The gearbox of an outdoor camera head is open at the top, and this piece closes it against rain and spray. From the centre of the joint, the box's eight-sided outline has its corners at (±63, ±75) and (±77, ±38) mm; its walls are 4 mm thick at front and back and at least 8 mm at the sides, a rubber seal fitted 0.8 mm thick lies on them, and M4 threads 13 mm deep stand at (±56, ±67). A motor inside rises 11.6 mm above the seal. Mechanics take the cover off for service, and 100 a year are wanted.

The cover needs a flat, stiff rim on the seal and a hollow for the motor. At 100 a year I mill it from 6061-T6 plate and powder coat it, which saves a casting pattern.

It is 20 mm high and hollowed 14 mm deep, so the motor clears the ceiling by 2.4 mm and the roof is 6 mm thick. The rim is 4 mm wide at front and back and 8 mm at the sides, so it lies on the box's walls all round. Inner corners of 3.3 mm let a 6 mm cutter run round.

The four screws sit in scallops, 7 mm deep and open to the outside, so that water runs out. The scallops dip 1 mm below the hollow's ceiling; the bosses therefore reach 6 mm from each screw's axis and keep 2 mm of metal there. Screws 25 mm long find 11 mm of thread.

The top edge is rounded to 6 mm, and the outline's corners to 6.5 so that the rounding can follow them.

CAD program (build123d, mm):

```python
"""Box lid."""

import math
from build123d import *

CLEAR = {2: 2.4, 3: 3.4, 4: 4.5, 5: 5.5, 6: 6.6, 8: 9}  # ISO 273 medium clearance holes
BOX_FRONT, BOX_SIDE, BOX_WALL, BOX_SIDE_WALL = (63, 75), (77, 38), 4, 8  # two corners of its eight
BOX_PORTS = [(x, y) for x in (-56, 56) for y in (-67, 67)]
SCALLOP_D = 8
SCALLOP_H = 7
LID_H = 20
LID_R = 6
LID_WALL = 4
WALL_IN = BOX_SIDE[0] - BOX_SIDE_WALL
DOWN = (Align.CENTER, Align.CENTER, Align.MAX)


def holes(plane, spots, diameter, depth):
    """Holes from a plane down into the piece."""
    with Locations(*[plane.location * Pos(x, y) for x, y in spots]):
        Cylinder(diameter / 2, depth, align=DOWN, mode=Mode.SUBTRACT)


def top(z):
    return Plane.XY.offset(z)


def octagon(front, side, radius):
    quarter = [side, front]
    half = quarter + [(-x, y) for x, y in quarter[::-1]]
    with BuildSketch() as outline:
        Polygon(*half, *[(-x, -y) for x, y in half], align=None)
        fillet(outline.vertices(), radius)
    return outline.sketch


def box_room(boss, radius):
    """The room inside the box, less the four bosses round its corner screws."""
    with BuildSketch() as room:
        add(octagon((BOX_FRONT[0] - 3, BOX_FRONT[1] - BOX_WALL), (WALL_IN, BOX_SIDE[1] + 8), radius))
        with Locations(*[(x + math.copysign(10, x), y + math.copysign(10, y)) for x, y in BOX_PORTS]):
            RectangleRounded(20 + 2 * boss, 20 + 2 * boss, 4, mode=Mode.SUBTRACT)
        corners = [v for v in room.vertices() if abs(v.Y) > BOX_PORTS[-1][1] - boss - 0.1 and (abs(v.Y) > BOX_FRONT[1] - BOX_WALL - 0.1 or abs(v.X) > BOX_PORTS[-1][0] + 3)]
        fillet(corners, radius)
    return room.sketch


with BuildPart() as lid:
    extrude(octagon(BOX_FRONT, BOX_SIDE, LID_R + 0.5), LID_H)
    fillet(lid.edges().group_by(Axis.Z)[-1], LID_R)
    extrude(box_room(6, 3.3), LID_H - LID_WALL - 2, mode=Mode.SUBTRACT)
    holes(top(LID_H), BOX_PORTS, CLEAR[4], LID_H)
    with BuildSketch(top(LID_H)):
        with Locations(*[(x, y + math.copysign(SCALLOP_D, y)) for x, y in BOX_PORTS]):
            SlotCenterToCenter(2 * SCALLOP_D, SCALLOP_D, 90)
    extrude(amount=-SCALLOP_H, mode=Mode.SUBTRACT)

result = lid.part
```
